Backbone of a stirring arm that swings up out of a wok; 300 a year. Origin: spindle axis, in the plane of the root block's foot. y runs back to the root.

On top:
- Root block, 56 × 60, centred (26, 315): four M6 on 36 × 44, two Ø5 dowels at (26, 293) and (26, 337).
- Motor posts: M5 at (±43, 212) and (±43, 252). Sensor posts: M5 at (±12, 52).
- Cover: M4 at (±42.9, 120.5) and (±54.2, 272.5).

Below hangs the head: a fixed gear with a Ø49.96 pilot, four M5 on radius 32 at 45°. It clamps a 2 mm lid against the plate; the pilot stands 6 mm above the lid. A Ø32 pulley boss turns on the spindle axis.

The head weighs 7 kg and may sag 1 mm. The lift drive peaks at 90 N·m. Steam outside.

Sag governs the thickness. With the head's 69 N on 285 mm of free length and an effective width of 115 mm, as the wider root bends most, a 12 mm plate sags 69 × 285³ / (3 × 69,000 × 16,600) ≈ 0.5 mm. At 8 mm it would be 1.6 mm. Strength is no issue: the drive's peak gives about 34 MPa across the root's holes.

6061-T6 keeps the plate near 1.4 kg where steel would weigh 4, and the lift drive carries that at every stroke. The outline widens from a 42 mm nose radius to 134 mm at the root, where bending is greatest.

The gear's recess is Ø50 and 6.2 mm deep. The pilot is 6 mm high, so the lid seats first and is truly clamped. A 38 mm hole clears the pulley's boss by 3 mm all round. The gear's screws are countersunk from above, under the pulley.

Drilling, reaming and boring are done from below in one clamping, which keeps spindle and dowels true to each other. The outline is milled afterwards, then the plate is anodised with its fits masked.

CAD program (OpenSCAD, mm):

```openscad
// Arm plate.

$fn = 96;

X_LEFT = 175;  // inner faces of the machine's two side towers, between which the arm works, from the machine's left side
X_RIGHT = 700;
BASIN_AT = [(X_LEFT + X_RIGHT) / 2, 430];
POT = [BASIN_AT[0], 450, 1067];
LIFT_AT = [765, 1234];
ARM = [POT[0], POT[1], 1204];
Y_PIVOT = LIFT_AT[0] - ARM[1];
ARM_NOSE = 42;
ARM_HALF = 67;
ARM_TAIL = 372;
ARM_CORNER = 36;
BEAM_T = 12;
COVER_T = 1.2;
LUG_Y = [120, 272];
LUG = [14, 20, 4];
ROOT_X = [-2, 54];
ROOT_HOLES = [36, 44];
DOWEL = [5, 20];
BELT_RUN = 232;
MOTOR_POSTS = [for (x = [-43, 43], y = [-20, 20]) [x, BELT_RUN + y]];
SUN_PILOT = 50;
SUN_BOLTS = [32, 4, 45];  // radius, count, first angle
SPINDLE_WAY = 38;
SUN_RECESS = 6.2;  // deeper than the sun gear's pilot reaches, so that its screws clamp the lid
BRIDGE_POSTS = [for (x = [-12, 12]) [x, 52]];
CLEAR = [[3, 3.4], [4, 4.5], [5, 5.5], [6, 6.6], [8, 9], [10, 11]];

eps = 0.01;
ALL = [-BEAM_T - eps, eps];

FLANK = atan2(ARM_HALF - ARM_NOSE, ARM_TAIL - ARM_CORNER);  // how the arm widens toward its root

function circle_of(r, count, first = 0) =
    [for (k = [0 : count - 1]) let (a = first + k * 360 / count) r * [cos(a), sin(a)]];

function arm_half(y) = ARM_NOSE / cos(FLANK) + y * tan(FLANK);

// Midway along each lug, square to the cover's inner wall
function lug_holes() =
    [for (y = LUG_Y, s = [-1, 1])
        [s * (arm_half(y) - COVER_T / cos(FLANK) - LUG[0] / 2 * cos(FLANK)),
         y + LUG[0] / 2 * sin(FLANK)]];

ROOT_AT = [(ROOT_X[0] + ROOT_X[1]) / 2, Y_PIVOT];
ROOT_SCREWS = [for (s = [-1, 1], t = [-1, 1])
    ROOT_AT + [s * ROOT_HOLES[0] / 2, t * ROOT_HOLES[1] / 2]];
ROOT_DOWELS = [for (t = [-1, 1]) ROOT_AT + [0, t * ROOT_HOLES[1] / 2]];

module holes(spots, d, limits = ALL) {
    for (p = spots)
        translate([p[0], p[1], limits[0]])
            cylinder(d = d, h = limits[1] - limits[0]);
}

// Through holes for ISO 10642 heads, open at the top face
module countersunk(spots, d) {
    clear = lookup(d, CLEAR);
    depth = (2.24 * d - clear) / 2;
    holes(spots, clear);
    for (p = spots)
        translate([p[0], p[1], -depth])
            cylinder(r1 = clear / 2, r2 = 1.12 * d + eps, h = depth + eps);
}

// The arm's outline from above
module arm_plan() {
    y = ARM_TAIL - ARM_CORNER;
    hull() {
        circle(ARM_NOSE);
        for (s = [-1, 1])
            translate([s * (arm_half(y) - ARM_CORNER / cos(FLANK)), y])
                circle(ARM_CORNER);
    }
}

difference() {
    translate([0, 0, -BEAM_T])
        linear_extrude(BEAM_T)
            arm_plan();
    holes([[0, 0]], SPINDLE_WAY);
    holes([[0, 0]], SUN_PILOT, [-BEAM_T - eps, SUN_RECESS - BEAM_T]);
    countersunk(circle_of(SUN_BOLTS[0], SUN_BOLTS[1], SUN_BOLTS[2]), 5);
    holes(concat(MOTOR_POSTS, BRIDGE_POSTS), 5);
    holes(ROOT_DOWELS, DOWEL[0]);
    holes(ROOT_SCREWS, lookup(6, CLEAR));
    holes(lug_holes(), lookup(4, CLEAR));
}
```
